This base joins a panel-cleaning robot's frame to the bearing unit on which it turns. Datum: turning axis; X along the rails; heights above the suction cup's lip, in mm.
- Bearing unit: 42 diameter from 24 up to a flange at 47, three screws at radius 26.2, 60°, 180° and 300°. The lower bearing's outer ring sits at 24; keep 34 diameter open inside it.
- Cup flange turning below: 50 diameter, top at 21.5.
- Rail ledges: at 93, M3 screws at (±49, ±67).
- Drive deck: at 55, screws at (±45, −3), (−40, 42), (−6, 45).
- Battery, from below: 60.6 × 23.4 at (7.5, 71.3), latched 34.6 to each side of that, at height 46. Slide eye: at (−40.5, 80), screws 20 apart, through the side cover's roof, whose underside is at 68. Both repeat half a turn round.
- Pump: 27 diameter at (−35, −35.5). Valves: (8, −44), (44, −34), with a screw each at (−5, −44) and (44, −21).
- Side covers start at 53, the middle cover at 61. A screw from below holds each side cover, at (50, 82) and (−50, −82).

The heads close in to X ±59. Tilt: 3.5 N m, at 60 °C. 2,000 a year.

The tilt load runs from four high rail points into one central bearing unit, so stiffness leads. Across the 98 mm between towers, 3.5 N m is 3.5/(2 × 0.098) = 18 N on each. I mould the base in PA6-GF30, since one shot gives all the seats and posts.

The floor drops to 22, just clear of the turning flange, which leaves 21 mm of height for ten ribs from the bearing socket to the keel's walls. The ribs are 1.6 mm thick on 2 mm walls, for stiffness; any sink marks are hidden underneath. The socket is 42.1 mm wide at its foot, and its floor has a 34 mm hole, so it carries only the bearing's outer ring.

The rail towers are hollow. Each screw goes up inside and bears under a 2.5 mm roof, close to the ledge it clamps. Ribs tie each tower to the keel's wall and the end wall. Eight 3 mm holes in the keel's sides let pump and valves breathe.

The part in CadQuery (millimetres):

```python
"""Middle base. Of filled nylon and deeply ribbed: it carries the whole robot's tilt from the towers to the bearing housing."""

import math
import cadquery as cq

WALL = 2.0
DRAFT = 1.0
RIB_DRAFT = 0.5
INSIDE_R, ROOT_R = WALL / 2, 0.8  # inside corners between walls, and at the roots of ribs and bosses
BOSS_D, PILOT_D, CLEAR_D, SINK_D = 6.5, 2.3, 3.4, 6.3  # for ST2.9 screws and their heads
WING_Z = 44
SEAM_Z = 53
HOOD_Z = 61
DECK_Z = 70
FLOOR_Z = WING_Z + WALL
LEDGE_Z = 93
ROD = (80, 99)
RACK_Y = 67
MIDDLE_CLIP_X = -40.5
CLIP_HOLES = 20
WING_Y = 90
COVER_Y = 54
RECESS_DEPTH = 0.6
SINK_Z = 50
MIDDLE_PUMP = (-35, -35.5)
PUMP_SEAT_D = 27
PUMP_SEAT_H = 12
MIDDLE_VALVES = [(8, -44, 90), (44, -34, 0)]
VALVE_EAR, VALVE_RISE = 13, 8
MIDDLE_X, MIDDLE_KEEL_Z = 57, 22
TOWER = (49, RACK_Y)
MIDDLE_SCREW = (50, 82)
MIDDLE_RECESS = (-39.5, -34.5, 64, 78)  # beside the battery
KEEL_VENT_X, KEEL_VENT_Z, KEEL_VENT_D = (36, 43), 30, 3
PACK = (7.5, 71.3)
PACK_L = 60.6
PACK_W = 23.4
LATCH_X = 34.6
LATCH_W = 10
HOUSING_D = 42
HOUSING_LIP_D = 34
HOUSING_FLANGE_Z = (47, 50)
HOUSING_SCREW_R = 26.2
PLATE_POSTS = [(-45, -3), (45, -3), (-40, 42), (-6, 45)]
POST_Z = 55
SIDES = (1, -1)


def lean(height, draft=DRAFT):
    return abs(height) * math.tan(math.radians(draft))


def polar(r, degrees):
    return r * math.cos(math.radians(degrees)), r * math.sin(math.radians(degrees))


def heading(a, b):
    return math.degrees(math.atan2(b[1] - a[1], b[0] - a[0]))


def rect(u0, u1, v0, v1, r=0):
    return [(u0, v0, r), (u1, v0, r), (u1, v1, r), (u0, v1, r)]


def centred(at, length, width, r=0):
    return rect(at[0] - length / 2, at[0] + length / 2, at[1] - width / 2, at[1] + width / 2, r)


def both(half):
    """A symmetric outline from its +u half, given from the bottom up."""
    return half + [(-c[0], *c[1:]) for c in reversed(half) if c[0]]


def paired(points):
    """Each point and its mirror image across the centre line."""
    return [(x, side * y) for x, y in points for side in SIDES]


def opposed(points):
    """Each point and its image half a turn about Z."""
    return [(side * x, side * y) for side in SIDES for x, y in points]


def outline(plane, corners, inset=0.0):
    """A closed wire on a workplane through corners (u, v) or (u, v, radius), moved inward by inset."""
    if sum(a[0] * b[1] - a[1] * b[0] for a, b in zip(corners, corners[1:] + corners[:1])) < 0:
        corners = corners[::-1]
    points, stops = [cq.Vector(c[0], c[1]) for c in corners], []
    for k, corner in enumerate(corners):
        come, go = (points[k] - points[k - 1]).normalized(), (points[(k + 1) % len(points)] - points[k]).normalized()
        turn = math.atan2(come.cross(go).z, come.dot(go))
        inward = cq.Vector(-come.y - go.y, come.x + go.x).normalized()
        at = points[k] + inward * (inset / math.cos(turn / 2))
        if len(corner) < 3 or not corner[2]:
            stops.append([at])
            continue
        r = max(corner[2] - math.copysign(1, turn) * inset, 0.2)
        reach = r * abs(math.tan(turn / 2))
        stops.append([at - come * reach, at + inward * math.copysign(r / math.cos(turn / 2) - r, turn), at + go * reach])
    path = plane.moveTo(stops[0][0].x, stops[0][0].y)
    for stop, following in zip(stops, stops[1:] + stops[:1]):
        if len(stop) == 3:
            path = path.threePointArc(stop[1], stop[2])
        path = path.lineTo(following[0].x, following[0].y)
    return path.wire()


def pad(corners, start, end, inset=0.0, draft=DRAFT):
    """An extrusion that has its outline at start and narrows by the draft toward end."""
    first = outline(cq.Workplane("XY", origin=(0, 0, start)), corners, inset)
    if not draft:
        return first.extrude(end - start)
    last = outline(cq.Workplane("XY", origin=(0, 0, end)), corners, inset + lean(end - start, draft))
    return cq.Workplane(obj=cq.Solid.makeLoft([first.val(), last.val()], True))


def post(at, d, start, end, draft=RIB_DRAFT):
    """A round boss or core pin: d across at start, narrowing by the draft toward end."""
    base, height = cq.Vector(*at, min(start, end)), abs(end - start)
    if not draft:
        return cq.Workplane(obj=cq.Solid.makeCylinder(d / 2, height, base))
    radii = [d / 2, d / 2 - lean(height, draft)]
    if end < start:
        radii.reverse()
    return cq.Workplane(obj=cq.Solid.makeCone(*radii, height, base))


def bore(at, d, start, end):
    return post(at, d, start, end, 0)


def pilot(at, start, end):
    """The cored hole for a tapping screw, with its lead-in."""
    way = math.copysign(1, end - start)
    return post(at, PILOT_D + 0.15, start, end).union(post(at, PILOT_D + 0.8, start, start + way * 0.6, 35))


def footed(at, d, floor, top, draft=RIB_DRAFT):
    """A boss that is d across at the floor, with a radius at its root."""
    rim, under = d / 2 + ROOT_R + 0.1, floor - 0.3
    profile = [(0, under), (rim, under), (rim, floor), (d / 2, floor, ROOT_R), (d / 2 - lean(top - floor, draft), top), (0, top)]
    return outline(cq.Workplane("XZ"), profile).revolve(360, (0, 0, 0), (0, 1, 0)).translate((*at, 0))


def together(parts):
    """The solids of all the parts on one stack."""
    return cq.Workplane().newObject([solid for part in parts for solid in part.solids().vals()])


def softened(body, radius):
    """The body with the edges round its bottom rounded."""
    return body.faces("<Z").edges().fillet(radius)


def round_inside(body, radius, below=math.inf):
    """Rounds the sharp inside corners of the body whose middles are below a height."""
    solid = body.solids().val()

    def hollow(edge):
        faces = edge.ancestors(solid, "Face").Faces()
        if len(faces) != 2:
            return False
        at = edge.positionAt(0.5)
        if at.z >= below:
            return False
        a, b = [face.normalAt(at) for face in faces]
        return math.degrees(a.getAngle(b)) > 35 and solid.isInside(at + (a - b).normalized() * 0.05)

    return body.edges().filter(hollow).fillet(radius)


def tray(plan, inset=0.0):
    return softened(pad(plan, SEAM_Z, WING_Z + inset, inset), 3 - inset)


def sill(x0, x1):
    """The raised end wall that a cover stands on."""
    return pad(rect(x0, x1, -COVER_Y, COVER_Y), SEAM_Z, HOOD_Z, draft=RIB_DRAFT)


def valve_screw(valve):
    x, y, turn = valve
    return x + polar(VALVE_EAR, turn + 90)[0], y + polar(VALVE_EAR, turn + 90)[1]


def air_seats(body, pump, valves, floor):
    """A ring for the pump's rubber sleeve, and a boss and a rest for each valve. The rest is slit, so the valve's vent is open."""
    top = floor + VALVE_RISE
    socket = softened(post(pump, PUMP_SEAT_D - 0.2, floor, floor + PUMP_SEAT_H, -RIB_DRAFT), ROOT_R)
    body = body.union(footed(pump, PUMP_SEAT_D + 3.4, floor, floor + PUMP_SEAT_H, DRAFT).cut(socket))
    body = body.union(together([footed(valve_screw(valve), BOSS_D, floor, top) for valve in valves]))
    body = body.union(together([post(valve[:2], 9, floor, top).cut(post(valve[:2], 6.4, floor, top, -RIB_DRAFT)) for valve in valves]))
    slit = pad(centred((0, 0), 10, 3.5), floor, top, draft=-DRAFT)
    body = body.cut(together([slit.rotate((0, 0, 0), (0, 0, 1), turn).translate((x, y, 0)) for x, y, turn in valves]))
    return body.cut(together([pilot(valve_screw(valve), top, floor - 0.3) for valve in valves]))


def screw_bosses(body, points, floor, top):
    body = body.union(together([post(at, BOSS_D, top, floor, -RIB_DRAFT) for at in points]))
    return body.cut(together([pilot(at, top, floor - 0.6) for at in points]))


def recess(limits):
    """A shallow panel in a wing's underside."""
    return pad(rect(*limits, 1.5), WING_Z, WING_Z + RECESS_DEPTH, draft=5)


def sunk_holes(body, points):
    """Screws from below, their heads sunk in the wing."""
    body = body.union(together([footed(at, SINK_D + 2.8, FLOOR_Z, SINK_Z) for at in points]))
    heads = [post(at, SINK_D, WING_Z, SINK_Z - WALL) for at in points]
    return body.cut(together(heads + [bore(at, CLEAR_D, WING_Z, SINK_Z) for at in points]))


def rib(start, end, floor, top, thick=1.4):
    bar = pad(rect(0, math.dist(start, end), -thick / 2, thick / 2), floor, top, draft=RIB_DRAFT)
    return bar.rotate((0, 0, 0), (0, 0, 1), heading(start, end)).translate((*start, 0))


def footed_rib(start, end, floor, top, thick):
    """A rib with a radius at its root, whose ends lie in bosses or walls."""
    rim = thick / 2 + ROOT_R + 0.1
    section = both([(rim, floor - 0.3), (rim, floor), (thick / 2, floor, ROOT_R), (thick / 2 - lean(top - floor, RIB_DRAFT), top)])
    bar = outline(cq.Workplane("YZ"), section).extrude(math.dist(start, end))
    return bar.rotate((0, 0, 0), (0, 0, 1), heading(start, end)).translate((*start, 0))


MIDDLE_PLAN = rect(-MIDDLE_X, MIDDLE_X, -WING_Y, WING_Y, 4)
MIDDLE_KEEL = rect(-MIDDLE_X + 3.2, MIDDLE_X - 3.2, -COVER_Y, COVER_Y, 6)
TOWERS = paired([(side * TOWER[0], TOWER[1]) for side in SIDES])
MIDDLE_CLIP_SCREWS = [(MIDDLE_CLIP_X + side * CLIP_HOLES / 2, ROD[0]) for side in SIDES]
TOWER_ROOF = 2.5


def towers(body, points, bottom, top):
    """Hollow posts: a screw goes up inside and bears under the roof."""
    foot_d = SINK_D + 3.2 + 2 * lean(top - bottom - WALL, RIB_DRAFT)
    body = body.union(together([footed(at, foot_d, bottom + WALL, top) for at in points]))
    hollows = [post(at, SINK_D, top - TOWER_ROOF, bottom, -RIB_DRAFT) for at in points]
    return body.cut(together(hollows + [bore(at, CLEAR_D, bottom, top) for at in points]))


PACK_PLAN = [(x, y, r) for (x, y, _), r in zip(centred((0, 0), PACK_L, PACK_W), (8, 4, 4, 4))]


def pack_opening(side):
    latches = pad(centred((0, 0), 2 * LATCH_X + 0.2, LATCH_W + 1, 0.5), WING_Z - 1, FLOOR_Z, draft=0)
    hole = pad(PACK_PLAN, WING_Z - 1, FLOOR_Z, -0.1, 0).union(latches)
    return hole.translate((*PACK, 0)).rotate((0, 0, 0), (0, 0, 1), 90 - 90 * side)


HOUSING_RIBS = (0, 27, 60, 120, 149, 180, 198, 255, 300, 343)  # they pass between pump and valves
HOUSING_RIB_Z, TOWER_RIB_Z, BASE_RIB_T = FLOOR_Z - 1, HOOD_Z - 0.5, 1.6
HOUSING_SCREWS = [polar(HOUSING_SCREW_R, turn) for turn in (60, 180, 300)]


def keel_vents(side):
    """A pair at each end of the keel's side wall. The pump and the valves breathe through them."""
    return (
        cq.Workplane("XZ", origin=(0, side * COVER_Y, 0))
        .pushPoints([(end * x, KEEL_VENT_Z) for x in KEEL_VENT_X for end in SIDES])
        .circle(KEEL_VENT_D / 2)
        .extrude(side * (WALL + 0.5))
    )


floor, top = MIDDLE_KEEL_Z + WALL, HOUSING_FLANGE_Z[0]
base = tray(MIDDLE_PLAN).cut(tray(MIDDLE_PLAN, WALL))
base = base.union(softened(pad(MIDDLE_KEEL, WING_Z, MIDDLE_KEEL_Z, draft=RIB_DRAFT), 3))
base = round_inside(base, INSIDE_R)
base = base.cut(pad(MIDDLE_KEEL, FLOOR_Z, floor, WALL, RIB_DRAFT))
base = base.union(together([sill(side * (MIDDLE_X - WALL), side * MIDDLE_X) for side in SIDES]))

# A socket for the bearing housing, with ribs out to the keel's walls
keel = pad(MIDDLE_KEEL, FLOOR_Z, floor, WALL / 2, RIB_DRAFT)
ribs = [rib(polar(HOUSING_D / 2 + 1, turn), polar(70, turn), floor, HOUSING_RIB_Z, BASE_RIB_T).intersect(keel) for turn in HOUSING_RIBS]
base = base.union(together([post((0, 0), HOUSING_D + 4, top, floor, -DRAFT), *ribs]))
base = round_inside(base, ROOT_R, below=HOUSING_RIB_Z - 0.1)
base = screw_bosses(base, HOUSING_SCREWS, floor, top)
socket = softened(post((0, 0), HOUSING_D + 0.1, floor, top, -RIB_DRAFT), ROOT_R)
base = base.cut(together([socket, post((0, 0), HOUSING_LIP_D, floor, MIDDLE_KEEL_Z, -DRAFT)]))

for x, y in TOWERS:  # ribs carry each tower to the keel's wall and to the end wall
    knee, toe = (x, math.copysign(COVER_Y - 1, y)), (x, math.copysign(MIDDLE_SCREW[1] - 4, y))
    base = base.union(together([
        footed_rib((x, y), toe, FLOOR_Z, SEAM_Z - 0.5, 1.4),
        rib((x, y), (math.copysign(MIDDLE_X - 1.2, x), y), FLOOR_Z, SEAM_Z - 0.5),
    ]))
    base = base.union(together([
        footed_rib(knee, (x, y), FLOOR_Z, TOWER_RIB_Z, BASE_RIB_T),
        rib(knee, (math.copysign(MIDDLE_X - 1, x), knee[1]), FLOOR_Z, TOWER_RIB_Z, BASE_RIB_T),
    ]))
base = towers(base, PLATE_POSTS, MIDDLE_KEEL_Z, POST_Z)
base = towers(base, TOWERS, WING_Z, LEDGE_Z)

base = screw_bosses(base, opposed(MIDDLE_CLIP_SCREWS[1:]), FLOOR_Z, DECK_Z - WALL)
sunk_feet = opposed(MIDDLE_CLIP_SCREWS[:1])
base = screw_bosses(base, sunk_feet, SINK_Z + 0.3, DECK_Z - WALL)  # these stand on sunk feet
base = base.union(together([post(at, SINK_D + 2.8, FLOOR_Z, SINK_Z + 0.3) for at in sunk_feet]))
base = base.cut(together([post(at, SINK_D, WING_Z, SINK_Z - WALL) for at in sunk_feet]))

base = air_seats(base, MIDDLE_PUMP, MIDDLE_VALVES, floor)
base = sunk_holes(base, opposed([MIDDLE_SCREW]))
base = base.cut(together([keel_vents(side) for side in SIDES]))
panels = [recess(MIDDLE_RECESS).rotate((0, 0, 0), (0, 0, 1), turn) for turn in (0, 180)]
base = base.cut(together([pack_opening(side) for side in SIDES] + panels))

result = base
```
